Inside the robot's gearbox the drive must turn a right angle, from the motor to gears on parallel axes. This part does that, on a fixed 2 mm steel pin. Quantity: 6,000 a year.

Positions along the pin are from the housing's joint plane, inboard positive. The motor's axis lies in that plane and crosses the pin. Its pinion has 8 teeth of module 0.5, is 5.25 mm across the tips and covers 4.25 to 8.75 mm from the pin. The gear to be driven has 36 teeth of module 0.5 (profile shift −0.45), spans −1 to 1 mm, and sits on a shaft 11.25 mm away. Both meshes together give 13:1.

A housing boss ends at −4.55 mm, and the next gear on the pin starts at 3.15 mm. Round the neighbouring shaft there is a fixed boss of 7.7 mm. At worst the driven gear's teeth take 4 N. Speed is around 1,300 rpm, greased.

Forty-five teeth of module 0.5 fit the 11.25 mm centres, so the driven gear's 36 leave 9 for this part's pinion, a step of 4:1. The right-angle mesh has to supply the other 3.25:1, which is 26 crown teeth against 8.

The fixed boss leaves 7.4 mm beside the pin. The crown therefore ends at a radius of 7.1 mm, and its teeth run from 6.2 to 7.0 mm, across the 6.5 mm pitch radius. They widen outward at the root, as their spacing does.

It is moulded in acetal, which runs straight on the pin with 0.15 mm of play. The small pinion has 0.67 mm of wall under its teeth and sees 4 / (2 × 0.5 × 0.25) = 16 MPa. A 6 mm hub backs its lower end.

The back stands 0.15 mm off the housing's boss. A plain collar above the pinion leaves the same play to the next gear, so that it never rubs on tooth ends.

The part in build123d (millimetres):

```python
"""Crown gear."""

import math
from functools import cache
from build123d import *

SIDES = (1, -1)  # left, right
BOTTOM = (Align.CENTER, Align.CENTER, Align.MIN)
LEAD_IN = 0.3  # chamfer at the mouth of a bore
CASE_W = 18.7
PIN_D = 2.0
PIN_RUN = 0.15
END_PLAY = 0.15
FINE = 0.5
PRESSURE, THINNING, ROOT_ROUND = 20, 0.05, 0.4
CROWN_TEETH = 26
CROWN_PINION = (9, 0.45, 0.9, 1.45, FINE)
CROWN_Z = (-4.4, -3.3, -2.8, -1.75, 2.5)  # back, web, tooth root, tooth tip, end of its pinion
CROWN_HUB = 6.0  # backs the pinion's teeth, as far up as the crown's
CROWN_SECTIONS = ((6.2, 0.9, 0.45), (7.0, 1.35, 0.37))  # radius, and a tooth's width there at root and tip
THIRD_Z = (3.15, 4.5, 7.8)


def polar(r, angle):
    return r * math.cos(angle), r * math.sin(angle)


def section(*points):
    """A half section in (radius, z), to be revolved about z."""
    with BuildSketch(Plane.XZ) as half:
        with BuildLine():
            Polyline(*points, close=True)
        make_face()
    return half.sketch


def lead_in(d, z, way):
    """The chamfer at the mouth of a bore of diameter d that runs from z up (1) or down (-1)."""
    with BuildPart() as cone:
        revolve(section((0, z), (d / 2 + LEAD_IN, z), (d / 2 - LEAD_IN, z + 2 * way * LEAD_IN), (0, z + 2 * way * LEAD_IN)), Axis.Z)
    return cone.part


def gear_outline(teeth, shift, addendum, dedendum, module, z, phase=0.0):
    """Involute teeth with round roots at height z; one stands phase pitches past +x."""
    pitch, alpha = module * teeth / 2, math.radians(PRESSURE)
    base, tip, root = pitch * math.cos(alpha), pitch + module * (addendum + shift), pitch - module * (dedendum - shift)
    foot = root + module * ROOT_ROUND
    start = base if base > foot + 0.02 else foot
    thick = module * (math.pi / 2 + 2 * shift * math.tan(alpha)) - THINNING

    def flank(r, k, s):
        roll = math.acos(min(base / r, 1))
        return polar(r, 2 * math.pi * (k + phase) / teeth + s * (thick / (2 * pitch) + math.tan(alpha) - alpha - math.tan(roll) + roll))

    edges = []
    for k in range(teeth):
        for s in SIDES:
            edges.append(Edge.make_three_point_arc(*[flank(r, k, s) for r in (start, (start + tip) / 2, tip)]))
            if start > foot:
                edges.append(Edge.make_line(flank(foot, k, s), flank(start, k, s)))
        edges += [Edge.make_line(flank(tip, k, -1), flank(tip, k, 1)), Edge.make_three_point_arc(flank(foot, k, 1), flank(root, k + 0.5, 0), flank(foot, k + 1, -1))]
    with BuildSketch(Plane.XY.offset(z)) as outline:
        make_face(edges)
    return outline.sketch


@cache
def make_crown_gear():
    back, web, root, tip, end = CROWN_Z
    inner, outer = CROWN_SECTIONS[0][0], CROWN_SECTIONS[1][0]
    with BuildPart() as tooth:
        for r, at_root, at_tip in CROWN_SECTIONS:
            with BuildSketch(Plane.YZ.offset(r)):
                Polygon((-at_root / 2, root), (at_root / 2, root), (at_tip / 2, tip), (-at_tip / 2, tip), align=None)
        loft(ruled=True)
    with BuildPart() as gear:
        revolve(section((0, back), (outer + 0.1, back), (outer + 0.1, root), (inner - 0.1, root), (inner - 0.4, web),
                        (CROWN_HUB / 2 + 0.1, web), (CROWN_HUB / 2, tip), (0, tip)), Axis.Z)
        with PolarLocations(0, CROWN_TEETH, 180 / CROWN_TEETH):
            add(tooth.part)
        extrude(gear_outline(*CROWN_PINION, tip), end - tip, dir=(0, 0, 1))
        with Locations((0, 0, end)):  # thrust face for the third gear
            Cylinder(PIN_D / 2 + 0.75, THIRD_Z[0] - END_PLAY - end, align=BOTTOM)
        Cylinder((PIN_D + PIN_RUN) / 2, CASE_W, mode=Mode.SUBTRACT)
        add(lead_in(PIN_D + PIN_RUN, back, 1), mode=Mode.SUBTRACT)
    return gear.part


result = make_crown_gear()
```
